A vacuum gripper hangs from a robot on a round stem. This part joins the stem to the robot's flange. Datum: the flange's face, robot above.

- Flange: a recess 50 mm across and 6 mm deep; six M8 threads, 14 mm deep, on an 80 mm circle from 0°; an 8 mm dowel on that circle at 30°, standing out 10 mm.
- Stem: aluminium bar 50 mm across. In its end are four M6 threads, 16 mm deep, on a 30 mm circle at 45°.
- The flange's screws must be reached from below with the stem in place, so that the gripper can be changed.
- Load: a 20 kg carton; up to 202 Nm of bending.
- It should locate both neighbours without measuring.
- Yearly need: 200.

Two screw patterns have to pass each other. The stem's M6 screws go in from above, before the disc meets the flange; the M8 screws come from below, outside the stem. At a radius of 40 mm their 13 mm heads clear the stem by 8.5 mm, room for a key.

The M6 heads would lift the disc off the flange, so they are countersunk into a pilot 49.9 mm across and 4 mm high. It centres the disc in the flange's recess and ends 2 mm short of its floor. Underneath, a recess 2 mm deep centres the stem.

Bending loads the M6 screws most. Tilting about the stem's edge, 202 Nm pulls the worst one with about 2.7 kN, held by 14 mm of thread.

The disc is 102 mm across and 14 mm thick, which leaves M8 × 25 screws 11 mm in the flange. It is turned from 6061-T6 bar, so that pilot and recess share an axis, then drilled on the mill and anodised.

CAD program (CadQuery, mm):

```python
"""Stem disc."""

import math
import cadquery as cq

CLEAR = {3: 3.4, 4: 4.5, 5: 5.5, 6: 6.6, 8: 9, 10: 11, 12: 13.5, 16: 17.5, 20: 22}
SUNK_HEAD = 2.24  # ISO 10642 head, in diameters
PILOT_PLAY = 0.1  # on the diameter of a spigot
LEAD_IN = 0.5
TOOL_CIRCLE = 40
TOOL_RECESS = (50, 6)
TOOL_DOWEL = 8
DISC_R = 51
DISC_T = 14
DISC_PILOT = 4
STEM_R = 25
STEM_CIRCLE = 15
STEM_RECESS = 2


def polar(r, angle):
    return r * math.cos(math.radians(angle)), r * math.sin(math.radians(angle))


TOOL_DOWEL_AT = polar(TOOL_CIRCLE, 30)

pilot, recess = (TOOL_RECESS[0] - PILOT_PLAY) / 2, STEM_R + PILOT_PLAY / 2

disc = (
    cq.Workplane("XY")
    .circle(DISC_R)
    .extrude(-DISC_T)
    .faces(">Z")
    .edges()
    .chamfer(LEAD_IN)
    .faces("<Z")
    .edges()
    .chamfer(1)
)
disc = disc.union(
    cq.Workplane("XY").circle(pilot).extrude(DISC_PILOT).faces(">Z").edges().chamfer(LEAD_IN)
)
disc = (
    disc.cut(cq.Workplane("XY", origin=(0, 0, -DISC_T)).circle(recess).extrude(STEM_RECESS))
    .faces("<Z")
    .edges(cq.selectors.RadiusNthSelector(0))
    .chamfer(LEAD_IN)
)

disc = (
    disc.copyWorkplane(cq.Workplane("XY"))
    .polarArray(TOOL_CIRCLE, 0, 360, 6)
    .hole(CLEAR[8])
)
disc = (
    disc.copyWorkplane(cq.Workplane("XY"))
    .pushPoints([TOOL_DOWEL_AT])
    .hole(TOOL_DOWEL + 0.05)
)

# Holes for ISO 10642 screws whose heads end at the top of the pilot.
result = (
    disc.copyWorkplane(cq.Workplane("XY", origin=(0, 0, DISC_PILOT)))
    .polarArray(STEM_CIRCLE, 45, 360, 4)
    .cskHole(CLEAR[6], SUNK_HEAD * 6, 90)
)
```
